Back panel for a press brake's control cabinet, one each, 150 a year. It carries about 15 kg of devices and wiring and must earth them.

Datum is the panel's middle; x runs toward the machine's rear, z up. Four M8 bosses in the cabinet stand at x ±320, z ±520. The panel goes in ready wired, through a mouth 725 wide at its narrowest and 1,150 high.

Rails, ducts and drive take M4 screws:
- four rails, holes 464 apart, centred at x 10; z -430, -185, 110, 370
- three ducts, holes 450 apart, centred at x 10; z -325, -45, 265
- an upright duct, holes 450 apart, centred at x 295, z -30
- a servo drive, holes 58 x 156, centred at x -298, z 110

Devices are replaced from the front, without access behind.

Service from the front means that rails, ducts and drive must screw into the panel itself. So the sheet has to be thick enough for a thread: 3 mm gives an M4 screw about four turns. There are twenty of these threads, drilled and tapped in a jig.

Galvanised DX51D needs no paint, so rails and drive touch bare zinc and can be earthed through the panel; the drive also has its own earth wire. The cabinet's bosses are painted, though, so the four M8 screws are no sure earth for the panel itself. It therefore has a 6.6 mm hole at x 260, z -470 for an earth stud: an M6 x 20 hexagon screw from behind, whose 4 mm head has 15 mm of room there. A nut on a toothed washer holds it fast before the panel goes in, and a second nut holds the earth wire's ring, which comes off from the front. The stud stands clear of the lowest rail's devices and of the wires that leave the foot of the upright duct. The designer of the cabinet's wiring is asked for a 16 mm² wire from the stud to the supply's earth terminal. The outline is cut by laser and stays flat. Held at four bosses, 3 mm carries 15 kg without folded edges.

It measures 690 x 1,090. That passes the 725 x 1,150 mouth flat, with the devices already on it, and leaves 25 mm from each fixing hole's centre to the edges. The four holes are 9 mm for M8 screws, which allows for welded bosses slightly out of place. The corners have a 5 mm radius.

The part in build123d (millimetres):

```python
"""Mounting plate, drawn where it stands in the machine: the brief's x runs along y here, and the panel's middle lies at y 1020, z 1480. Its front face, at x -1380, looks toward -x."""

from build123d import *

X, Y, Z = Vector(1, 0, 0), Vector(0, 1, 0), Vector(0, 0, 1)
CUT = Mode.SUBTRACT
SIDES = (-1, 1)  # left, right


def about(middle, width):
    return middle - width / 2, middle + width / 2


def rounds(starts, way, d, length, mode=Mode.ADD):
    """Round bosses, or holes, that run from each start along way."""
    with Locations(*[Plane(Vector(start), z_dir=way).location for start in starts]):
        Cylinder(d / 2, length, align=(Align.CENTER, Align.CENTER, Align.MIN), mode=mode)


def outline(plane, corners):
    """A sketch through corners (u, v), or (u, v, radius) where they are rounded."""
    with BuildSketch() as sketch:
        Polygon(*[corner[:2] for corner in corners], align=None)
        for u, v, radius in [corner for corner in corners if len(corner) == 3]:
            fillet(sketch.vertices().sort_by_distance((u, v, 0))[0], radius)
    return plane * sketch.sketch


def prism(axis, span, corners, mode=Mode.ADD):
    """An outline extruded over span: corners are (y, z) along X, (x, z) along Y, (x, y) along Z."""
    plane = Plane.YZ if axis is X else Plane.XZ if axis is Y else Plane.XY
    extrude(outline(plane, corners).moved(Pos(axis * min(span))), amount=abs(span[1] - span[0]), dir=axis, mode=mode)


def oblong(u, v, radius):
    return [(u[0], v[0], radius), (u[1], v[0], radius), (u[1], v[1], radius), (u[0], v[1], radius)]


SHEET = 2  # covers; every bend has an inside radius of one thickness
PITCH = {4: 0.7, 5: 0.8, 6: 1, 8: 1.25, 10: 1.5, 12: 1.75, 16: 2, 20: 2.5, 24: 3, 30: 3.5}
CLEAR = {4: 4.5, 5: 5.5, 6: 6.6, 8: 9, 10: 11, 12: 13.5, 16: 17.5, 20: 22, 24: 26, 30: 33}
HEAD = {4: 7, 5: 8.5, 6: 10, 8: 13, 10: 16, 12: 18, 16: 24, 20: 30, 24: 36}
CAP = "ISO4762"
SUNK = "ISO10642"


class Screws:
    """A pattern of like screws. at: under their heads; way: where they point; grip: what they pass before their thread; sunk: depth of the counterbore."""
    def __init__(self, standard, d, length, grip, way, at, sunk=0):
        self.standard, self.d, self.length, self.grip, self.way, self.at, self.sunk = standard, d, length, grip, way, at, sunk

    def _replace(self, way, at):
        return Screws(self.standard, self.d, self.length, self.grip, way, at, self.sunk)

    def on(self, place):
        return self._replace(way=(place * Pos(self.way)).position - place.position, at=[(place * Pos(Vector(p))).position for p in self.at])

    def side(self, side):
        flip = lambda v: Vector(side * v.X, v.Y, v.Z)
        return self._replace(way=flip(self.way), at=[flip(Vector(p)) for p in self.at])

    def past(self, depth):
        return [Vector(p) + self.way * depth for p in self.at]


def clearance(*patterns):
    for s in patterns:
        rounds(s.at, s.way, CLEAR[s.d], s.grip, CUT)
        if s.sunk:
            rounds(s.at, -s.way, HEAD[s.d] + 2, s.sunk, CUT)
        if s.standard == SUNK:
            with Locations(*[Plane(Vector(p), z_dir=s.way).location for p in s.past(-0.2)]):
                Cone(1.12 * s.d + 0.2, 0, 1.12 * s.d + 0.2, align=(Align.CENTER, Align.CENTER, Align.MIN), mode=CUT)


def tapped(*patterns, through=0):
    for s in patterns:
        rounds(s.past(s.grip), s.way, s.d, through or s.length - s.grip + 2 * PITCH[s.d], CUT)


class Bores:
    """Like holes that take no screw of the machine. at: their mouths; way: into the piece."""
    def __init__(self, d, depth, way, at):
        self.d, self.depth, self.way, self.at = d, depth, way, at

    def _replace(self, way, at):
        return Bores(self.d, self.depth, way, at)

    def side(self, side):
        flip = lambda v: Vector(side * v.X, v.Y, v.Z)
        return self._replace(way=flip(self.way), at=[flip(Vector(p)) for p in self.at])

    def places(self, depth=0):
        return [Plane(Vector(p) + self.way * depth, z_dir=-self.way).location for p in self.at]


FRAME_X, FRAME_T = 1330, 60  # side frames and cylinders
FRAME_IN, FRAME_OUT = about(FRAME_X, FRAME_T)
FRAME_TOP = 2440
THROAT = 410
SCALE_FRAME_X = (1388, 1403)
SCALE_Y = 205
SCALE_HEAD_Z = 1550
LINK_X = (1406, 1421)
SCALE_ROD = 80
LINK_Z = SCALE_HEAD_Z - SCALE_ROD
HOOD_Z = (1922, 2737)
FASCIA_Z = (2180, 2720)
NOTCH_Z = 2280
LAMP_LONG = 1720
LAMP_Y = (-85, -55)
LAMP_ENTRY = Bores(12, SHEET, Z, [(30 - LAMP_LONG / 2, sum(LAMP_Y) / 2, NOTCH_Z)])
BOSS_HIGH = 15  # welded bosses, tapped M8
CABINET_Y = (620, 1420)
CABINET_Z = (880, 2080)
CABINET_DEEP = 278
CABINET_DOOR_DEEP = 20
CABINET_FACE = -FRAME_OUT - CABINET_DEEP - 2 - CABINET_DOOR_DEEP
CABINET_MOUTH = -FRAME_OUT - CABINET_DEEP
MOUNT_T = 3
MOUNT_FACE = -FRAME_OUT - SHEET - BOSS_HIGH - MOUNT_T
MOUNT_SCREWS = Screws(CAP, 8, 16, MOUNT_T, X, [(MOUNT_FACE, y, z) for y in about(sum(CABINET_Y) / 2, 640) for z in about(sum(CABINET_Z) / 2, 1040)])
MOUNT_EARTH = Bores(CLEAR[6], MOUNT_T, X, [(MOUNT_FACE, sum(CABINET_Y) / 2 + 260, sum(CABINET_Z) / 2 - 470)])  # for an M6 earth stud, put in from behind


def on_cabinet(y, z, x=CABINET_FACE):
    return Plane((x, y, z), x_dir=-Y, z_dir=-X).location


class Module:
    """What clips onto a rail. wide: along it; ways: wire entries in its upper and in its lower side."""
    def __init__(self, wide, high, deep, ways):
        self.wide, self.high, self.deep, self.ways = wide, high, deep, ways


MODULES = {"End clip": Module(9.5, 48, 35, 0), "Terminal strip": Module(31.2, 48, 47, 6), "Valve terminals": Module(72.8, 48, 47, 14), "Supply terminals": Module(51, 48, 47, 5), "Motor terminals": Module(40.8, 48, 47, 4),
           "Pump breaker": Module(54, 85, 74, 3), "Pump contactor": Module(55, 114, 135, 4), "Soft starter": Module(45, 125, 120, 4), "Crowning breaker": Module(45, 97, 92, 3),
           "Crowning contactor": Module(45, 58, 78, 4), "Drive breaker": Module(18, 85, 74, 1), "Supply breaker": Module(18, 85, 74, 1), "Power supply": Module(85, 125, 130, 6),
           "Circuit protector": Module(36, 90, 80, 4), "Safety controller": Module(135, 100, 115, 25), "Axis controller": Module(130, 100, 80, 17), "Valve amplifier": Module(110, 100, 80, 18)}
RAIL_ROWS = {1050: ["Terminal strip"] * 11 + ["Supply terminals"], 1295: ["Circuit protector", "Safety controller", "Axis controller", "Valve amplifier"],
             1590: ["Drive breaker", "Supply breaker", "Power supply", "Crowning contactor", "Crowning contactor", "Crowning breaker", "Soft starter", "Pump contactor", "Pump breaker"],
             1850: ["Terminal strip"] * 2 + ["Valve terminals"] * 2 + ["Terminal strip", "Motor terminals"]}  # height of the rail -> what it carries, from the front of the machine backward
DIN_RAIL_Y, DIN_RAIL_LONG = 1030, 480  # EN 60715 rail 35 x 7.5
DUCT_W = 60
DUCT_LONG = 510
DUCT_Z = (1155, 1435, 1745)
RISER_Y = DIN_RAIL_Y + (DUCT_LONG + DUCT_W) / 2
TERMINAL_RAILS, DUCTS = [[Plane((MOUNT_FACE, DIN_RAIL_Y, z), x_dir=Y, z_dir=-X).location for z in heights] for heights in (RAIL_ROWS, DUCT_Z)]
RISER, SERVO_DRIVE = Plane((MOUNT_FACE, RISER_Y, (DUCT_Z[0] + DUCT_Z[-1]) / 2), x_dir=Z, z_dir=-X).location, on_cabinet(722, 1590, MOUNT_FACE)
DIN_RAIL_SCREWS, DUCT_SCREWS = Screws(CAP, 4, 6, 1, -Z, [(x, 0, 1) for x in about(0, DIN_RAIL_LONG - 16)]), Screws(CAP, 4, 6, 2, -Z, [(x, 0, 2) for x in about(0, 450)])
DRIVE_SCREWS = Screws(CAP, 4, 8, 3, -Z, [(x, y, 3) for x in about(0, 58) for y in about(0, 156)])
BOND_GLAND = Plane((-FRAME_OUT - 60, CABINET_Y[0] + 42, CABINET_Z[0]), z_dir=-Z).location  # for the frame's earth wire


def rail_row(k):
    """Names and places of what the k-th rail carries, between two end clips."""
    names = ["End clip", *list(RAIL_ROWS.values())[k], "End clip"]
    widths = [MODULES[name].wide for name in names]
    return [(name, TERMINAL_RAILS[k] * Pos(sum(widths[:n]) + (widths[n] - sum(widths)) / 2, 0, 2)) for n, name in enumerate(names)]


def clipped(name):
    return [place for k in range(len(RAIL_ROWS)) for other, place in rail_row(k) if other == name]


def entry(place, rank=0):
    """The gland in the cabinet's floor or roof that lines up with a place on the mounting plate; glands stand in two ranks."""
    upper = place.position.Z > max(DUCT_Z)
    return Plane((MOUNT_FACE - 50 - 40 * rank, place.position.Y, CABINET_Z[upper]), z_dir=Z if upper else -Z).location


CABINET_GLANDS = [entry(strip, k % 2) for k, strip in enumerate(clipped("Terminal strip"))] + [BOND_GLAND] + [entry(SERVO_DRIVE * Pos(x, 0, 0), 1) for x in about(0, -40)]


def mounting_threads():
    return [*[DIN_RAIL_SCREWS.on(rail) for rail in TERMINAL_RAILS], *[DUCT_SCREWS.on(duct) for duct in (*DUCTS, RISER)], DRIVE_SCREWS.on(SERVO_DRIVE)]


ties = {}  # name -> the copy that its mount sticks on, and the mount's place


def stick(name, on, at, out, along):
    ties[name] = on, Plane(at, x_dir=along, z_dir=out).location


for s, hand in zip(SIDES, ("left", "right")):
    n, frame = (3 + s) // 2, f"{hand.title()} side frame-1"
    stick(f"{hand} link", f"Scale link-{n}", (s * LINK_X[1], 110, LINK_Z + 15), X * s, -Z)
    stick(f"{hand} scale", f"Scale frame-{n}", (s * SCALE_FRAME_X[1], SCALE_Y + 52, 1620), X * s, Z)
    for name, z in (("high", 1300), ("low", 760)):
        stick(f"{hand} throat {name}", f"Scale frame-{n}", (s * SCALE_FRAME_X[1], THROAT + 55, z), X * s, -Z)
    for name, y, z, along in (("rear", 1400, 200, Z), ("middle", 1000, 470, -Y)):
        stick(f"{hand} {name}", frame, (s * FRAME_IN, y, z), X * -s, along)
    stick(f"{hand} top", frame, (s * FRAME_X, 640, FRAME_TOP), Z, Y)
stick("fascia", "Fascia-1", (LAMP_ENTRY.at[0][0], LAMP_Y[0], FASCIA_Z[1] - SHEET), -Z, Y)
for name, x in (("inner", -1020), ("outer", -1380)):
    stick(f"hood {name}", "Hood top-1", (x, 20, HOOD_Z[1] - SHEET), -Z, -X)
stick("lamp", "Left side frame-1", (-FRAME_OUT, 740, 2340), -X, Y)
stick("pendant", "Left side frame-1", (-FRAME_OUT, 545, 2070), -X, Z)
for name, place in zip(("servo encoder", "servo motor"), CABINET_GLANDS[-2:]):
    stick(name, "Mounting plate-1", (MOUNT_FACE, place.position.Y, 1220), -X, Z)
stick("drive", "Mounting plate-1", (MOUNT_FACE, 745, DUCT_Z[2]), -X, Y)
stick("wall", "Cabinet-1", (CABINET_MOUTH + 80, CABINET_Y[1] - SHEET, 1060), -Y, Z)
for name, y, z in (("door", 1365, 1530), ("fan", 1235, 1400)):
    stick(name, "Cabinet door-1", (CABINET_FACE + SHEET, y, z), X, Z)

with BuildPart() as plate:
    prism(X, (MOUNT_FACE, MOUNT_FACE + MOUNT_T), oblong(about(sum(CABINET_Y) / 2, 690), about(sum(CABINET_Z) / 2, 1090), 5))
    clearance(MOUNT_SCREWS)
    rounds(MOUNT_EARTH.at, MOUNT_EARTH.way, MOUNT_EARTH.d, MOUNT_EARTH.depth, CUT)
    tapped(*mounting_threads())

result = plate.part
```
